The vehicle has two like tanks, one for diesel fuel and one for hydraulic oil. Floor and both long sides exist, the one at +x still as a loose sheet; design what closes the top and both ends.

Datum: middle of the tank in plan, underside of the floor. The sides stand 274 mm apart inside, are 480 long and reach up to z = 377. The floor is 3 thick. The lower corner at -x is a bend of 4.5 mm inner radius.

Fittings to be welded or bolted on, all at x = 0 on top: a filler neck of 47.8 mm at y = 195, a filter that needs a 70 mm opening at y = 116, and a 27 mm probe socket at y = -150. A 27 mm drain socket goes in the +y end at x = 50, z = 21.

Each tank holds 40 l and needs at least a tenth of air above that. 80 a year.

One 3 mm sheet of 304 stainless, folded twice, makes the top and both ends. The two folds replace two welded corners, and neither fuel nor oil needs a coating on stainless.

Over its ends the lid is 472 mm long, so each end stands 4 mm inside the sides' edges. The top lies at z = 372, 5 mm below the sides' upper edge. These ledges take fillet welds from outside. At 273.8 mm it has 0.2 mm to spare between the sides. Half a degree at the fold moves the bent side's upper edge by 3 mm, so the lid goes in first, and the side at +x, a sheet of its own, is then clamped against it and welded. Its lower corners on the bent side are nicked by 3.4 mm to clear the bend.

Inside there are about 45.9 l beside the filter, which leaves some 13 % of air over 40 l. All holes are laser-cut in the flat blank: 48.2 mm for the neck, 70 for the filter and 27.4 for each socket.

CAD program (FreeCAD, mm):

```python
"""Tank lid. Top and both ends, between the shell's sides."""

import FreeCAD as App
import Part
from FreeCAD import Vector

G15 = (47.8, 2.309)
DRAIN_SOCKET = (27, 20)
TANK = (280, 480, 380)
TANK_T = 3
FILLER_Y = 195
FILTER_Y = 116
PROBE_Y = -150
PLUG_AT = (50, 21)
Y, Z = Vector(0, 1, 0), Vector(0, 0, 1)


def drill(shape, points, d, depth, way=-Z):
    return shape.cut([Part.makeCylinder(d / 2, depth, Vector(*p), way) for p in points])


def bend(shape, y, z, r):
    """Round off the two edges along x at y and -y, at height z."""
    edges = [e for e in shape.Edges
             if abs(abs(e.CenterOfMass.y) - y) < 1e-4 and abs(e.CenterOfMass.z - z) < 1e-4]
    return shape.makeFillet(r, edges)


wide, long, high = TANK
half = wide / 2 - TANK_T - 0.1
end = long / 2 - 4
top = high - 8
bottom = TANK_T + 0.5

lid = Part.makeBox(2 * half, 2 * end, top - bottom, Vector(-half, -end, bottom))
lid = lid.cut(Part.makeBox(wide, 2 * (end - TANK_T), top - TANK_T, Vector(-wide / 2, TANK_T - end, 0)))
lid = bend(lid, end - TANK_T, top - TANK_T, 1.5 * TANK_T)
lid = bend(lid, end, top, 2.5 * TANK_T)

# clear of the shell's bend
x, z = TANK_T - wide / 2, TANK_T
corners = [(x + 4, z), (x, z + 4), (x - 4, z), (x, z - 4), (x + 4, z)]
clearance = Part.Face(Part.makePolygon([Vector(px, -long, pz) for px, pz in corners]))
lid = lid.cut(clearance.extrude(Y * (2 * long)))

lid = drill(lid, [(0, FILLER_Y, high - 8)], G15[0] + 0.4, TANK_T)
lid = drill(lid, [(0, FILTER_Y, high - 8)], 70, TANK_T)
lid = drill(lid, [(0, PROBE_Y, high - 8)], DRAIN_SOCKET[0] + 0.4, TANK_T)
lid = drill(lid, [(PLUG_AT[0], long / 2 - 4, PLUG_AT[1])], DRAIN_SOCKET[0] + 0.4, TANK_T, -Y)

result = lid.removeSplitter()
Part.show(result)
```
